A film roller on a pallet wrapper is an aluminium tube, 50 mm outside, bored to 45 mm for 21 mm at its lower end. This part closes that end and carries it in a 6002 bearing (15 x 32 x 9 mm, inner ring 20.4 mm across its shoulder). The bearing's upper face is flush with its housing, and the roller must turn 4 mm above it. Film pulls the roller sideways with up to 180 N, shared by two ends, at up to about 460 rpm. The brake torque leaves at the other end. The joint to the tube must need no screws. 300 a year.

Three steps on one axis do the work, so this is a lathe part from free-cutting bar, made in one clamping to keep plug and stub concentric.

The plug is 45.09 mm across and 20 mm long, pressed into the 45 mm bore. The 0.09 mm of interference strains the aluminium by 0.2%, at most about 140 MPa, and it holds without screws or glue. The bore is 1 mm deeper, so the plug never bottoms.

A 19 mm collar, 4 mm high, sets the gap above the housing. It is smaller than the inner ring's 20.4 mm shoulder, so it touches nothing that stands still.

The stub is 15.01 mm, a light press in the inner ring, and 10 mm long for a 9 mm bearing. Half the film's pull is only 90 N, so the bearing sets the diameter. Zinc plating protects it.

The part in CadQuery (millimetres):

```python
"""Lower journal, drawn upside down: the tube's lower end lies at z = 0, the plug at negative z, and the stub points up."""

import cadquery as cq

ROLLER_GAP = 4
BEARINGS = {"6002": (15, 20.4, 32, 9)}
BEARING_PRESS = 0.01

edge = 0.5

journal = (
    cq.Workplane("XY", origin=(0, 0, -20))
    .circle(45.09 / 2)
    .extrude(20)
    .edges("%CIRCLE")
    .chamfer(edge)
    .faces(">Z")
    .workplane()
    .circle(19 / 2)
    .extrude(ROLLER_GAP)
    .faces(">Z")
    .edges()
    .chamfer(edge)
    .faces(">Z")
    .workplane()
    .circle((15 + BEARING_PRESS) / 2)
    .extrude(BEARINGS["6002"][3] + 1)
    .faces(">Z")
    .edges()
    .chamfer(edge)
)

result = journal
```
